This part ties a ball nut to the slide that it drives. A small CNC mill has three such drives, so 900 are needed a year, preferably all alike.
- Ball nut: body 24 mm in diameter and 30 long, flange 40 x 30 mm with its long sides parallel to the slide's face, so that it reaches only 15 mm toward it. The flange has six M4 clearance holes on a 32 mm circle; the four at 45 degrees to the slide's face are used.
- Slide: a flat face with four countersunk M4 holes, 37 apart across the screw and 16 along it. On two axes this face lies 27 mm from the screw's axis, on the third 16 mm.
- The nut must be able to find the screw's own line before it is tightened.
- Thrust: up to 1,690 N along the screw.
- Room: the narrowest trough is 56 mm wide; on the side away from the slide there is 34 mm from the axis on the first two axes and 49 mm on the third. On the third axis the slide's face is the floor of a groove 47 mm wide and 4 mm deep, and the part must fit into it.

The two face distances can be had from one part: the bore lies 27 mm from one face and 16 mm from the opposite one, and both faces have the same four M4 threads. On the third axis the block is simply turned over. That makes one batch of 900 instead of two kinds.

It is milled from 6061-T6 in three set-ups, 46 x 43 x 30 mm. The 24.5 mm bore leaves the nut 0.5 mm of play, and the flange screws then hold it where the screw puts it.

Thrust at the longer distance tips the block with 1,690 N x 27 mm = 46 N m. The far pair of screws lies 23 mm from the block's heel, so each takes about 46 / (2 x 0.023) = 1 kN, which M4 screws hold that reach at least 8 mm into the block. Between the bore and the threads of the nearer face, 4.7 mm of wall remains.

The model, in build123d:

```python
"""Nut block. Its far face seats on the X and Z saddles, its near face on the Y saddle."""

import math
from build123d import *

PITCH = {3: 0.5, 4: 0.7, 5: 0.8, 6: 1.0, 10: 1.5}  # ISO metric coarse
LEAD_IN = 0.5
NUT_CIRCLE = 32
NUT_BORE = 24.5
NUT_BLOCK = (46, 30)
NUT_NEAR = 16
NUT_FAR = 27
NUT_GRID = (37, 16)
NUT_SCREWS = [(NUT_CIRCLE / 2 * math.cos(math.radians(a)), NUT_CIRCLE / 2 * math.sin(math.radians(a))) for a in (45, 135, 225, 315)]
UP, DOWN, LEFT, RIGHT, FORE, AFT = (0, 0, 1), (0, 0, -1), (-1, 0, 0), (1, 0, 0), (0, -1, 0), (0, 1, 0)
UNDER = (Align.CENTER, Align.CENTER, Align.MAX)
CUT = Mode.SUBTRACT
SIDES = (-1, 1)


def grid(dx, dy, at=(0, 0)):
    """The corners of a rectangle, or the ends of a line."""
    return sorted({(at[0] + i * dx / 2, at[1] + j * dy / 2) for i in SIDES for j in SIDES})


def on_y(y, points):
    return [(x, y, z) for x, z in points]


def on_z(z, points):
    return [(x, y, z) for x, y in points]


def facing(point, out):
    """A place on a face, with z pointing out of it."""
    turn = {UP: (0, 0, 0), DOWN: (180, 0, 0), FORE: (90, 0, 0), AFT: (-90, 0, 0), RIGHT: (0, 90, 0), LEFT: (0, -90, 0)}
    return Location(point, turn[out])


def block(xs, ys, zs, mode=Mode.ADD):
    with Locations((sum(xs) / 2, sum(ys) / 2, sum(zs) / 2)):
        Box(abs(xs[1] - xs[0]), abs(ys[1] - ys[0]), abs(zs[1] - zs[0]), mode=mode)


def span(width, middle=0):
    return middle - width / 2, middle + width / 2


def drill(points, out, d, depth):
    with Locations(*[facing(p, out) for p in points]):
        Cylinder(d / 2, depth, align=UNDER, mode=CUT)


def tap(points, out, size, depth):
    """Blind tapped holes; the core hole runs two pitches further."""
    drill(points, out, size - PITCH[size], depth + 2 * PITCH[size])
    drill(points, out, size, depth)


def seat(points, out, d, depth, lead=LEAD_IN):
    """Holes with a 45 degree mouth."""
    drill(points, out, d, depth)
    with Locations(*[facing(p, out) for p in points]):
        Cone(d / 2, d / 2 + lead, lead, align=UNDER, mode=CUT)


end = NUT_BLOCK[1] / 2
with BuildPart() as holder:
    block(span(NUT_BLOCK[0]), (-NUT_NEAR, NUT_FAR), (-end, end))
    seat([(0, 0, -end)], DOWN, NUT_BORE, 2 * end)  # the nut finds the screw's line in this play, and is tightened with the saddle at the far end
    tap(on_z(-end, NUT_SCREWS), DOWN, 4, 8)
    tap(on_y(NUT_FAR, grid(*NUT_GRID)), AFT, 4, 12)
    tap(on_y(-NUT_NEAR, grid(*NUT_GRID)), FORE, 4, 12)

result = holder.part
```
